Inside a guitar, the top meets 2.5 mm sides on an edge too thin to hold glue, and a row of small parts has to widen that joint all the way round: 92 in each guitar, about 1,100 a year. Four of them stand not on the top itself but on the ends of its two cross bars, which run out to the sides 7 mm wide and 5 mm high. Measured inward from the outer face of the side, the top is only 1 mm thick for the first 11 mm, because of an inlaid border, and 1.7 to 2.5 mm thick beyond. The side's inner face curves at radii down to 77.5 mm where it is hollow and 60.5 mm where it bulges, and the parts must add little mass to the edge of the top.

The joint has to reach past the thinned border, so each block extends 10 mm from the side. That brings it to 12.5 mm from the outer face, 1.5 mm under the thicker part of the top. A continuous strip that wide would not bend round the waist. Short loose blocks follow any curve: at 10 mm long, a straight block leaves only 0.16 mm for glue against the tightest hollow and 0.2 mm at its ends against the bulge.

The block is 14 mm high on the side, for 140 mm² of glue there against 100 mm² on the top. The four on the bars keep the 140 mm², but have only the bar's 7 mm width to hold above. The inner corner does little, so the section slopes from a 3 mm toe to a 2 mm foot and sheds that mass. With one section throughout, I shape a long strip of mahogany and saw it into lengths, which keeps 1,100 a year cheap.

The part in CadQuery (millimetres):

```python
"""Lining block. y runs inward from the side's inner face, 2.5 mm in from its outer face; z = 0 is the face glued to the top or a bar."""

import cadquery as cq

LINING_H = 14
LINING_BLOCK = (10, 10)

BLOCK_SECTION = [(0, 0), (LINING_BLOCK[1], 0), (LINING_BLOCK[1], -3), (2, -LINING_H), (0, -LINING_H)]
start = -LINING_BLOCK[0] / 2
end = LINING_BLOCK[0] / 2

result = (
    cq.Workplane("YZ")
    .workplane(offset=start)
    .polyline(BLOCK_SECTION)
    .close()
    .extrude(end - start)
)
```
